- Stops water at a row of plug sockets from creeping under a cover onto the rest of a circuit board.
- Datum: the row's line; x along it from the board's centre.
- Socket outlines with their clearance, length x width: 16.4 x 12 at x = -69; 10.2 x 6 at -50, -28, 22 and 42; 9 x 6.6 at 0; 7.6 x 6.6 at 58; 12.2 x 6 at 71.
- The cover presses down with a rectangular wall about 2 thick, 163 x 18 outside, held 1.4 above the board.
- The board is coated and flat here.
- Damp air, occasional spray and plugging by hand. 20,000 a year.

A narrow ring under the wall would seal the joint, but leave the board bare between the sockets, where water collects. I use one sheet that covers the whole strip, with a window for each socket.

- Closed-cell foam, 2 mm thick, is squeezed to 1.4 mm under the wall. That is 30 %, enough to seal with little force on a thin board.
- The sheet is 163 x 19 mm, so the wall lands on foam all the way round.
- The narrowest web, between the last two sockets, is 3.1 mm wide and still survives peeling and placing.
- One face is self-adhesive. It stays on the board when the cover comes off, and water cannot run beneath it.
- All edges are straight cuts through flat foam, so a steel-rule die makes the piece in one stroke, with no mould to pay for.

CAD program (CadQuery, mm):

```python
"""Socket seal. The origin is the board's centre, on its face; the row's line lies at y = -12."""

import cadquery as cq

FOAM_T = 2
SPRAY_SOCKETS = {"supply": -69, "pump 1": -50, "pump 2": -28, "meter": 0, "pump 3": 22, "pump 4": 42, "level": 58, "radar": 71}

SPRAY_ROW = -12
SOCKET_SEAL = (81.5, 9.5)  # half length and width
SOCKET_SIZES = {"supply": (8.2, 6), "meter": (4.5, 3.3), "level": (3.8, 3.3), "radar": (6.1, 3)}  # half length and width; the pumps' are alike


def block(x, a, b, r):
    """A foam-thick block on the row's line, with rounded corners; a and b are its half length and width."""
    return (
        cq.Workplane("XY", origin=(x, SPRAY_ROW, 0))
        .rect(2 * a, 2 * b)
        .extrude(FOAM_T)
        .edges("|Z")
        .fillet(r)
    )


seal = block(0, *SOCKET_SEAL, 4)
for name, x in SPRAY_SOCKETS.items():
    seal = seal.cut(block(x, *SOCKET_SIZES.get(name, (5.1, 3)), 1))

result = seal
```
